- Seats one foot of a saw's cast-iron bed on a welded deck.
- Datum: midway between the foot's two M12 bolts, on the deck's top face. The bolts are at y = ±53 mm and come up from below through the 10 mm deck.
- Bed foot: machined, hollow inside its rim, from x = -54 to about +83 mm and y = ±64 mm. Its underside is 12 mm above the deck.
- The bed's other foot has a seat of its own, with bolts 385 mm away. Both seats must lie in one plane although the deck is distorted by welding.
- Load: up to 4.7 kN down, from head, vise and bar.
- Coolant flows over the deck.
- 400 a year.

A welded deck is never flat enough for a cast bed, which would be bent as its bolts are tightened. The pad therefore has to be machined in place.

I laser cut it from 15 mm S235 plate, which welds to the deck without trouble, and drill it. After welding it is milled down to 12 mm in one set-up with the other seat. The 3 mm of stock takes up the deck's distortion.

It measures 117 x 134 mm: the foot's full width, and most of its length from the outer end. The pressure under the foot's rim is only about 4,700 / 5,800 = 0.8 MPa, so the size serves steadiness, not strength. Two 13.5 mm holes at ±53 mm let the M12 bolts find the bed's threads. The milled face is masked when the base is painted.

The model, in FreeCAD:

```python
"""Left pad. Origin: on the deck's top face, 140 mm from the brief's datum towards +x, so the bolts are at x = -140."""

import FreeCAD as App
import Part
from FreeCAD import Vector

DECK_Z = 425
TABLE_Z = 587
BED_H = 150
BED_W = 134
BED_X0 = -197
BED_BOLTS = [(x, y) for x in (-140, 245) for y in (-53, 53)]

x0 = BED_X0
x1 = -80

high = TABLE_Z - BED_H - DECK_Z
pad = Part.makeBox(x1 - x0, BED_W, high, Vector(x0, -BED_W / 2, 0))
holes = [Part.makeCylinder(13.5 / 2, high, Vector(x, y, 0)) for x, y in BED_BOLTS if x0 < x < x1]

result = pad.cut(holes)
Part.show(result)
```
